The instep strap of an exoskeleton's foot ends on top of the sole plate, under the wearer's shoe. Design the piece that holds a strap end down there. A year's machines take 80.

- Strap end: webbing 50 mm wide and 1.5 mm thick, lying flat on the plate.
- Plate: 5 mm thick, with two 4.5 mm holes 28 mm apart across the webbing's width. It can be reached from below before the tread goes on.
- Pocket in the insole: 52 mm along the foot, 29 mm across it and 5 mm high, webbing included. Nothing may stand above it, since the shoe rests there.
- Pull: the ankle's 60 N m, 80 mm behind the strap, is shared by two strap ends, so 375 N on each.
- Sweat and damp shoes.

Height rules here: the webbing leaves 3.5 mm. An M4 nut is 3.2 mm high, so a plate under nuts would have almost no thickness left. I put the threads into the clamp itself and bring the screws up from below.

It becomes a plain bar, 50 x 12 x 3 mm, as wide as the webbing so that the whole width is squeezed. Two M4 threads stand 28 mm apart. At 0.7 mm pitch, 3 mm gives four turns. With the webbing the stack is 4.5 mm high, 0.5 mm below the insole. The screws also pass through the webbing, so the 375 N doesn't rest on friction alone.

Stainless 304 suits the damp and takes a thread in so thin a bar. The blank is laser-cut with 2 mm corners, drilled and tapped in a jig, then tumbled so that its edges don't cut the strap.

The part in build123d (millimetres):

```python
"""Strap clamp."""

from build123d import *

FOOT_WEB = 50
STRAP_CLAMP_W = 12
STRAP_CLAMP_T = 3
STRAP_CLAMP_SCREWS = (-14, 14)
ON_FLOOR = (Align.CENTER, Align.CENTER, Align.MIN)


def posts(points, d, z0, z1, mode=Mode.ADD, plane=Plane.XY):
    """Cylinders at points of a plane, between two heights."""
    with Locations(*[plane.location * Pos(x, y, min(z0, z1)) for x, y in points]):
        Cylinder(d / 2, abs(z1 - z0), align=ON_FLOOR, mode=mode)


def holes(points, d, z0, z1, plane=Plane.XY):
    posts(points, d, z0, z1, Mode.SUBTRACT, plane)


tapped = True

with BuildPart() as bar:
    with BuildSketch():
        RectangleRounded(FOOT_WEB, STRAP_CLAMP_W, 2)
    extrude(amount=STRAP_CLAMP_T)
    if tapped:
        holes([(x, 0) for x in STRAP_CLAMP_SCREWS], 4, 0, STRAP_CLAMP_T)

result = bar.part
```
